We need a short shaft that turns a gimbal's camera cradle from its tilt motor, 600 a year.

Start measuring at the inboard face of the cradle's pivot block and go outward along the axis. The block fills 0 to 8 mm, with an 8 mm bore and an M4 set screw at 4 mm. A ball bearing, 8 x 16 x 5 mm, sits at 11.5 to 16.5 mm in a holder that is open toward the block; its inner ring is 10.6 mm outside. The motor's hub, also bored 8 mm, lies at 21 to 27 mm, with an M3 set screw at 24 mm. Both set screws come from the same side.

The shaft carries 18 N across its axis, 28 N along it and 0.19 N m. It must also keep the bearing from creeping out toward the block. The motor is slid on by hand after the bearing.

All three neighbours have 8 mm bores, so the shaft is one diameter, 7.99 mm, ground on both sides of a collar. Strength isn't the issue: 18 N over the 10 mm from block to bearing is only 0.18 N m.

The collar does two jobs. It stops against the block's outer face, which sets the shaft's depth, and it stands 0.5 mm from the bearing, which then can't walk out of its holder. At 10 mm across it can touch only the inner ring, so it never rubs on the part that stands still.

Two flats, each 6 mm long and 0.5 mm deep, lie in line under the set screws. The flats take the torque and the screws' grip the 28 N, yet the shaft can still be drawn out. The whole is 31 mm long with a 4 mm bore and 0.5 mm chamfers to lead it in. I turn it from 42CrMo4 with 0.2 mm left to grind, zinc plate it, and only then grind the two 7.99 mm diameters, which stay bare and are oiled. Just 5 µm of zinc on them would add 0.01 mm and use up their play in the 8 mm bores.

The part in CadQuery (millimetres):

```python
"""Tilt shaft. Its collar stops on the pivot block, and keeps the 688 from walking out of its holder.
z = 0 is the shaft's inboard end, 1 mm inboard of the block's inboard face; z runs outward."""

import cadquery as cq

PLATE = 1.5
GAP = 32  # between the two plates of the motor's cage: one holds the bearing's holder, the other the motor
HALF = GAP / 2
FACE = HALF + PLATE  # a cage's middle to its outer face
MOTOR_H = 24
HUB_H = 6
MAIN_BORE = 8
MAIN_W = 5
HOLDER_LIP = 1
HOLDER_H = MAIN_W + HOLDER_LIP
NECK_D = 10
SLIDE = 0.01
FLAT = 0.5
FLAT_W = 6
END_FLOAT = 0.5
HUB_Z = HALF - MOTOR_H - HUB_H  # the rotor hub's free face, from the cage's middle
MOTOR_X = 112
UPRIGHT_X = (-119, 81)
BLOCK_W = 8
TILT_SHAFT_X = UPRIGHT_X[1] - BLOCK_W / 2 - 1
TILT_FLATS = (UPRIGHT_X[1] - TILT_SHAFT_X, MOTOR_X + HUB_Z + HUB_H / 2 - TILT_SHAFT_X)
TILT_COLLAR = (TILT_FLATS[0] + BLOCK_W / 2, MOTOR_X - FACE - HOLDER_H - END_FLOAT - TILT_SHAFT_X)
TILT_SHAFT_L, TILT_SHAFT_BORE = TILT_FLATS[1] + 6, 4

collar = (
    cq.Workplane("XY", origin=(0, 0, TILT_COLLAR[0]))
    .circle(NECK_D / 2)
    .extrude(TILT_COLLAR[1] - TILT_COLLAR[0])
)
flats = (
    cq.Workplane("XY")
    .pushPoints([(MAIN_BORE / 2 - FLAT + 1, 0, z) for z in TILT_FLATS])
    .box(2, MAIN_BORE, FLAT_W)
)

result = (
    cq.Workplane("XY")
    .circle((MAIN_BORE - SLIDE) / 2)
    .extrude(TILT_SHAFT_L)
    .edges("%CIRCLE")
    .chamfer(0.5)
    .union(collar)
    .faces("<Z")
    .workplane(origin=(0, 0, 0))
    .hole(TILT_SHAFT_BORE)
    .cut(flats)
)
```
